Carry 2 kg of electronics inside a dry pressure vessel, 200 mm in bore and 356 mm long between its caps, and let them come out with one cap. That cap has two M6 threads, 42 mm below the axis and 22 mm to each side; cable connectors of 16 mm sit 58 mm below the axis, and at 36 mm below, 45 mm to each side. Along the vessel from the cap, on the centreline unless noted: a power supply with M4 threads in its base at 70 and 200 mm, an earth screw M6 at 232, a computer with M4 screws through it at 285, 62 mm to each side. Two boards centred at 125, 38 mm to each side, have M3 fixings 95 mm along and 30 mm across from their centres. Allow 5 g at landing. Five a year.

A cantilevered tray lets the whole set slide out with the cap. It is a sheet of 5052-H32, 6 mm thick, laser-cut and bent once. This alloy takes the 9 mm inside radius without cracking, and 6 mm is thick enough to tap M3 and M4 directly.

The tray is 340 mm long, which leaves 16 mm to the far cap, and 160 mm wide. Both faces carry units.

Only a tongue 64 mm wide is bent down, by 30 mm. It fits between the side connectors and ends where the lowest begins. The full width starts 23 mm from the cap, clear of the bend.

With its own weight the load is 3 kg at about 170 mm. At 5 g that makes 25 N m, or 65 MPa in the tongue, and 82 MPa where its two screw holes leave 51 mm of the width. The alloy yields at 160 MPa or more.

The model, in CadQuery:

```python
"""Vessel chassis, drawn upside down: z = 0 is its upper face, 20 mm below the vessel's axis, and z points down; y runs from the cap's inner face."""

import math
import cadquery as cq

CLEAR = {3: 3.4, 4: 4.5, 5: 5.5, 6: 6.6, 8: 9, 10: 11, 12: 13.5, 16: 17.5, 20: 21}  # clearance holes by thread


def corners_of(a, b, centre=(0, 0)):
    return [(centre[0] + i * a, centre[1] + j * b) for i in (-1, 1) for j in (-1, 1)]


BOARD_HOLES = (95, 30)
CHASSIS, CHASSIS_FOOT, CHASSIS_EARTH = (340, 160, 6), (64, 30), (232, 0)
CHASSIS_Y, CHASSIS_SCREWS, CHASSIS_BOARDS = -20, ((-22, -42), (22, -42)), ((125, -38), (125, 38))
SUPPLY_SCREWS, COMPUTER_SCREWS = ((70, 0), (200, 0)), ((285, -62), (285, 62))


def bent_edge(radius, thickness, leg, sheet):
    """The section of a square bend and its leg: the sheet lies on z = 0 as far as y = sheet, and the leg rises from the origin."""
    outer = radius + thickness
    c = math.cos(math.radians(45))
    return (
        cq.Workplane("YZ")
        .moveTo(sheet, 0)
        .lineTo(outer, 0)
        .threePointArc((outer - outer * c, outer - outer * c), (0, outer))
        .lineTo(0, leg)
        .lineTo(thickness, leg)
        .lineTo(thickness, outer)
        .threePointArc((outer - radius * c, outer - radius * c), (outer, thickness))
        .lineTo(sheet, thickness)
        .close()
    )


CHASSIS_BEND = 9
CHASSIS_STANDOFFS = [p for centre in CHASSIS_BOARDS for p in corners_of(*BOARD_HOLES, centre)]

start = CHASSIS_BEND + CHASSIS[2] + 8  # the full width begins clear of the bend

plate = (
    cq.Workplane("XY", origin=(0, start, 0))
    .box(CHASSIS[1], CHASSIS[0] - start, CHASSIS[2], centered=(True, False, False))
    .faces(">Z")
    .workplane(origin=(0, 0, 0))
    .pushPoints([CHASSIS_EARTH[::-1]])
    .hole(6)
    .pushPoints([(y, x) for x, y in CHASSIS_STANDOFFS])
    .hole(3)
    .pushPoints([(y, x) for x, y in SUPPLY_SCREWS])
    .hole(CLEAR[4])
    .pushPoints([(y, x) for x, y in COMPUTER_SCREWS])
    .hole(4)
)

foot = bent_edge(CHASSIS_BEND, CHASSIS[2], CHASSIS_FOOT[1], start).extrude(CHASSIS_FOOT[0] / 2, both=True)

screw_holes = (
    cq.Workplane("XZ")
    .pushPoints([(x, CHASSIS_Y - y) for x, y in CHASSIS_SCREWS])
    .circle(CLEAR[6] / 2)
    .extrude(-CHASSIS[2])
)

result = plate.union(foot).cut(screw_holes)
```
